The tail of a 20 mm air cylinder needs a removable lid that also carries the piston's end stop. Measure from the housing's tail face. A DIN 472 ring for a 21 mm bore holds the lid from outside, with its inner face at 2.5 mm. The bore is 21.04 mm up to a shoulder at 3.6, then 20 mm with a 0.3 mm lead. The piston comes to rest at 8.6 on a soft ring: 15 mm outside, 10 inside, 3 thick, with a 15.7 x 0.6 mm bead round its foot. Air enters the bore wall through a 1.8 mm hole centred at 7.5, which must stay mostly open. Seal with a 17.5 x 1.5 O-ring. Pressure of 7 bar pushes out with 220 N. We build 20,000 a year.

A flange of 20.9 x 1 mm sits between the ring and the shoulder with 0.1 mm of play, and the 220 N goes straight into the ring. The rest is 19.9 mm across and ends at 7.1 mm from the tail, so it covers only 0.5 mm of the 1.8 mm air hole.

The soft ring sits 1.5 mm deep in a 15 mm seat. A groove at the seat's floor, 15.9 mm across and 0.8 high, takes its bead, so it snaps in without glue. Behind it 3.1 mm of metal remains.

The O-ring groove is 17.6 mm across and 2 wide between 0.8 mm lands. It lies outside the bead groove, with 0.85 mm of wall between them. Everything is round, so the lid is turned from 6061-T6 bar and anodised.

The part in FreeCAD (millimetres):

```python
"""Back cover. Z = 0 is its outer face, 2.5 mm in from the housing's tail face, and Z points into the bore."""

import FreeCAD as App
import Part
from FreeCAD import Vector

edge_break = 0.3
bore_d = 20
recess_d = 21
bead_groove_d = 15.9
bead_groove_width = 0.8
rear_ring = (17.5, 1.5)
gland_share = 0.8
large_groove = 2
cover_play = 0.1
back_flange, back_land, bumper_seat_d, bumper_seat_depth = 1, 0.8, 15, 1.5
back_cover_height = back_flange + 2 * back_land + large_groove


def groove_d(bore, ring):
    """The floor of the groove for an O-ring that seals in this bore."""
    return bore - 2 * gland_share * ring[1]


cover = Part.makeCylinder((bore_d - cover_play) / 2, back_cover_height)
cover = cover.fuse(Part.makeCylinder((recess_d - cover_play) / 2, back_flange)).removeSplitter()
ends = [e for e in cover.Edges
        if min(abs(e.CenterOfMass.z), abs(e.CenterOfMass.z - back_cover_height)) < 1e-4]
cover = cover.makeChamfer(edge_break, ends)

# O-ring groove
groove_base = Vector(0, 0, back_flange + back_land)
groove = Part.makeCylinder(bore_d, large_groove, groove_base)
groove = groove.cut(Part.makeCylinder(groove_d(bore_d, rear_ring) / 2, large_groove, groove_base))
cover = cover.cut(groove)

seat_floor = Vector(0, 0, back_cover_height - bumper_seat_depth)
cover = cover.cut(Part.makeCylinder(bumper_seat_d / 2, bumper_seat_depth, seat_floor))
seat_rim = [e for e in cover.Edges
            if abs(e.CenterOfMass.z - back_cover_height) < 1e-4
            and abs(e.Curve.Radius - bumper_seat_d / 2) < 1e-4]
cover = cover.makeChamfer(edge_break, seat_rim)
cover = cover.cut(Part.makeCylinder(bead_groove_d / 2, bead_groove_width, seat_floor))

result = cover
Part.show(result)
```
